We need a cover that closes the underside of a welding robot's cast-iron base. It keeps dust out of the cable room and comes off when cables are changed. Measure from the base's centre and from the floor it stands on.

The cover sits against a flat ledge 8 mm above the floor, in a round recess of Ø247. The opening inside the ledge is Ø223. The iron above the ledge may be tapped. Toward the rear, though, within 52 mm of the centreline, a cavity starts 11 mm above the ledge. Nothing may touch the floor. The cover carries no load but its own weight, and the floor may be damp. 400 a year.

This is a flat lid with no load, so I take a laser-cut disc of 3 mm mild steel, painted against the damp. It needs no bending or milling.

At Ø246 it has 0.5 mm of room all round in the recess, enough for the coating and for lifting it out. It rests on about 11.5 mm of ledge.

Six 4.5 mm holes on a 234 mm circle take M4 screws near the middle of that ledge. The 3 mm plate and a 4 mm screw head use 7 of the 8 mm, so the heads stay 1 mm off the floor.

The holes start 30° from the centreline, which leaves none at the rear. A thread there, drilled 12 mm deep, would break into the cavity.

CAD program (build123d, mm):

```python
"""Floor plate. The origin is on the base's centre at the ledge, 8 mm above the floor; z points down to the floor, and x to the front."""

import math
from typing import NamedTuple
from build123d import *

X, Y, Z = Vector(1, 0, 0), Vector(0, 1, 0), Vector(0, 0, 1)
WORLD = Location()
LEAD_IN = 0.5
DRILL_POINT = 140
PITCH = {3: 0.5, 4: 0.7, 5: 0.8, 6: 1, 8: 1.25, 10: 1.5, 16: 1.5, 20: 1.5, 25: 1.5}  # fine from M16
TAP_DRILL = {3: 2.5, 4: 3.3, 5: 4.2, 6: 5, 8: 6.8, 10: 8.5, 16: 14.5, 20: 18.5, 25: 23.5}
CLEARANCE = {3: 3.4, 4: 4.5, 5: 5.5, 6: 6.6, 8: 9, 10: 11}
COUNTERBORE = {3: 6, 4: 8, 5: 10, 6: 11, 8: 15, 10: 18}


def facing(frame, way, x=0.0, y=0.0, z=0.0, across=None):
    """A place on a face of a link; its z points the way that the face looks."""
    return frame * Plane((x, y, z), x_dir=across or (Y if abs(way.X) == 1 else X), z_dir=way).location


def polar(radius, angle):
    return radius * math.cos(math.radians(angle)), radius * math.sin(math.radians(angle))


def ring(count, circle, start=0.0):
    return [polar(circle / 2, start + k * 360 / count) for k in range(count)]


def corners(width, height):
    return [(i * width / 2, j * height / 2) for i, j in ((1, 1), (-1, 1), (-1, -1), (1, -1))]


class Holes(NamedTuple):
    """Drilled holes, from the face at `at` downward."""

    name: str
    at: Location
    spots: list
    d: float
    depth: float
    thread: int = 0
    tap: float = 0
    sink: tuple = ()  # counterbore above the face: diameter, height
    through: bool = False
    reamed: bool = False
    point: float = DRILL_POINT
    mouth: float = 0  # a countersink of 90 degrees: its diameter at `at`


class Seat(NamedTuple):
    """A round bore or spot face that rises from its floor at `at`."""

    name: str
    at: Location
    d: float
    height: float
    fit: bool = False  # a register: finished, with a lead-in at its mouth
    spots: list = [(0, 0)]
    spigot: tuple = ()  # left standing in the middle: diameter, height
    lead: float | None = None

    @property
    def chamfer(self):
        return LEAD_IN * self.fit if self.lead is None else self.lead


class Flat(NamedTuple):
    """A milled face at `at`."""

    name: str
    at: Location
    length: float
    width: float
    height: float = 12
    corner: float = 10


class Track(NamedTuple):
    """A milled groove with round ends, on an arc about `at` and to either side of its x."""

    name: str
    at: Location
    radius: float
    angle: float  # from the middle to the centre of either end
    width: float
    height: float


class Screws(NamedTuple):
    """Cap screws whose heads bear at `at`, and which clamp `grip` millimetres."""

    name: str
    size: int
    length: int
    grip: float
    at: Location
    spots: list

    def places(self):
        return [self.at * Pos(*spot) for spot in self.spots]

    @property
    def title(self):
        return self.name.partition(",")[0]

    def clear(self, sink=0.0, depth=None):
        bore = (COUNTERBORE[self.size], sink) if sink else ()
        return Holes(self.title, self.at, self.spots, CLEARANCE[self.size], depth or self.grip, sink=bore, through=True)

    def tapped(self, through=0.0, deeper=0.0):
        return threads(self.title, self.at * Pos(0, 0, -self.grip), self.spots, self.size, self.length - self.grip + deeper, through)


def threads(name, at, spots, size, engaged, through=0.0):
    tap = through or math.ceil(2 * (engaged + 1.6 * PITCH[size])) / 2
    return Holes(name, at, spots, TAP_DRILL[size], through or tap + math.ceil(4 * PITCH[size]) / 2, size, tap, through=bool(through))


FLOOR_PLATE = 246
FLOOR_PLATE_Z = 8
THIN_SHEET = 3
FLOOR_PLATE_AT = facing(WORLD, -Z, z=FLOOR_PLATE_Z)
FLOOR_SCREWS = Screws("Floor screw", 4, 12, THIN_SHEET, FLOOR_PLATE_AT * Pos(0, 0, THIN_SHEET), ring(6, 234, 30))


def outline(points):
    """A closed sketch through the points; a third number rounds that corner."""
    if sum(a[0] * b[1] - b[0] * a[1] for a, b in zip(points, [*points[1:], points[0]])) < 0:
        points = points[::-1]
    with BuildSketch() as sketch:
        Polygon(*(p[:2] for p in points), align=None)
        for p in points:
            if len(p) > 2:
                fillet(sketch.vertices().sort_by_distance((*p[:2], 0))[0], p[2])
    return sketch.sketch


def rectangle(width, height, radius, x=0.0, y=0.0):
    if 2 * radius >= height:
        return Pos(x, y) * slot(width, height)
    return outline([(x + u, y + v, radius) for u, v in corners(width, height)])


def slot(length, width):
    with BuildSketch() as sketch:
        SlotOverall(length, width)
    return sketch.sketch


def disc(d):
    with BuildSketch() as sketch:
        Circle(d / 2)
    return sketch.sketch


def spin(points, at=WORLD, mode=Mode.ADD):
    """Revolves (radius, z) points about the z of `at`."""
    return revolve(at * (Plane.XZ * outline(points)), Axis(at.position, Plane(at).z_dir), mode=mode)


def flank(rows, inside=False, lead=LEAD_IN):
    """The (radius, z) line of rows of diameters, with a lead-in on each edge that stands out."""
    way, points = -1 if inside else 1, []
    for k, (d, start, end) in enumerate(rows):
        for z, other, along in ((start, rows[k - 1] if k else None, 1), (end, rows[k + 1] if k + 1 < len(rows) else None, -1)):
            proud = way * (d - other[0]) / 2 if other else 2 * lead
            size = min(lead, (end - start) / 4) if proud >= 2 * lead else 0
            points += [(d / 2 - way * size, z), (d / 2, z + along * size)][::along] if size else [(d / 2, z)]
    return points


def tool_of(feature):
    """What a feature takes away at one spot, in its own place."""
    with BuildPart() as tool:
        if isinstance(feature, Flat):
            extrude(rectangle(feature.length, feature.width, feature.corner), feature.height)
        elif isinstance(feature, Track):
            with BuildSketch():
                with BuildLine(mode=Mode.PRIVATE) as middle:
                    CenterArc((0, 0), feature.radius, -feature.angle, 2 * feature.angle)
                SlotArc(middle.edge(), feature.width)
            extrude(amount=feature.height, dir=Z)
        elif isinstance(feature, Seat):
            r, top = feature.d / 2, feature.height
            floor = [(0, feature.spigot[1]), *flank([(feature.spigot[0], -2, feature.spigot[1])])[:1:-1], (feature.spigot[0] / 2, 0)] if feature.spigot else [(0, 0)]
            mouth = [(r, top - feature.chamfer), (r + feature.chamfer, top)] if feature.chamfer else [(r, top)]
            spin([*floor, (r, 0), *mouth, (0, top)])
        else:
            r, over = (feature.thread or feature.d) / 2, 1.5
            head = [(0, feature.sink[1]), (feature.sink[0] / 2, feature.sink[1]), (feature.sink[0] / 2, 0), (r, 0)] if feature.sink else [(0, over), (r, over)]
            if feature.mouth:
                head = [(0, over), (feature.mouth / 2 + over, over), (r, r - feature.mouth / 2)]
            if feature.through:
                spin([*head, (r, -feature.depth - over), (0, -feature.depth - over)])
            else:
                core = [(r, -feature.tap), (feature.d / 2, -feature.tap)] if feature.thread else []
                spin([*head, *core, (feature.d / 2, -feature.depth), (0, -feature.depth - feature.d / 2 / math.tan(math.radians(feature.point / 2)))])
    return tool.part


def machine(features, place=WORLD):
    """Cuts the features out of the part in hand, which sits at `place` in the robot."""
    for feature in features:
        at, tool = place.inverse() * feature.at, tool_of(feature)
        add([at * Pos(*spot) * tool for spot in getattr(feature, "spots", [(0, 0)])], mode=Mode.SUBTRACT)


FLOOR_PLATE_HOLES = [FLOOR_SCREWS.clear()]
sketch = disc(FLOOR_PLATE)
thickness = THIN_SHEET
features = FLOOR_PLATE_HOLES
place = FLOOR_PLATE_AT

with BuildPart() as sheet:
    extrude(sketch, thickness)
    machine(features, place)

result = sheet.part
```
